- A French press's filter needs a firm seat on its rod. This part provides it, and also stops the plunger at the top of its stroke.
- Datum: the upper face of the filter's top plate, on which the part stands. The plate is 0.91 mm thick, with a 4.2 mm centre hole; its water holes begin 14.5 mm from the axis.
- Rod: 5 mm shank down to 8 mm above the datum, then a shoulder tapering 20° a side. An M4 thread starts 3.3 mm below the shoulder's upper edge and runs on through the plate.
- Lid guide: a ring 5.9 mm inside and 8.1 mm outside, to be met 15 mm above the datum.
- Loads: 100 N push. It must not loosen when the filter's nut is undone by hand with 0.5 Nm.
- Hot coffee, food contact; 500,000 a year.

Two heights are given, the rod's shoulder at 8 mm and the lid's stop at 15 mm, so one 15 mm spacer nut serves both. It is stainless 304 for contact with coffee.

The shank enters a 5.2 mm socket and its shoulder seats on a conical floor of the same 20° a side. Below that, 4.7 mm of M4 thread is engaged. The wedging seat lets the sleeve be tightened hard enough, with 1.2 Nm, to stay put when the filter is undone.

The body is a hexagon 8 mm across flats, for a spanner, and its top meets the guide's ring. A flange 14 mm across and 2 mm thick spreads the push over the thin plate and stays well inside the first water holes.

Cold forming suits the volume: the flange is upset, the socket extruded, and the 8 mm left below it drilled and tapped.

The part in FreeCAD (millimetres):

```python
"""Sleeve. A hexagonal spacer nut: the rod's shoulder seats on the conical floor of its socket, and its flange backs the filter's top plate."""

from math import cos, radians, sin, tan
import FreeCAD as App
import Part
from FreeCAD import Vector

ROD_D = 5
THREAD = 4
CONE_ANGLE = 20
CONE_SLOPE = 2 * tan(radians(CONE_ANGLE))
SLEEVE_AF, SLEEVE_L, SOCKET_D, SOCKET_L, FLANGE_D, FLANGE_T, EDGE_BREAK = 8, 15, 5.2, 7, 14, 2, 0.4
SOCKET_Z = SLEEVE_L - SOCKET_L + (SOCKET_D - ROD_D) / CONE_SLOPE

flange = Part.makeCylinder(FLANGE_D / 2, FLANGE_T)
flange = flange.makeChamfer(EDGE_BREAK, [e for e in flange.Edges if isinstance(e.Curve, Part.Circle)])

corner_r = SLEEVE_AF / cos(radians(30)) / 2
corners = [Vector(corner_r * cos(radians(60 * i)), corner_r * sin(radians(60 * i)), 0) for i in range(6)]
hexagon = Part.Face(Part.makePolygon(corners + corners[:1])).extrude(Vector(0, 0, SLEEVE_L))

# Threaded bore, conical seat and socket in one profile
profile = [
    Vector(0, 0, 0),
    Vector(THREAD / 2, 0, 0),
    Vector(THREAD / 2, 0, SOCKET_Z - (SOCKET_D - THREAD) / CONE_SLOPE),
    Vector(SOCKET_D / 2, 0, SOCKET_Z),
    Vector(SOCKET_D / 2, 0, SLEEVE_L),
    Vector(0, 0, SLEEVE_L),
]
bore = Part.Face(Part.makePolygon(profile + profile[:1])).revolve(Vector(0, 0, 0), Vector(0, 0, 1), 360)

sleeve = flange.fuse(hexagon).removeSplitter().cut(bore)

result = sleeve
Part.show(result)
```
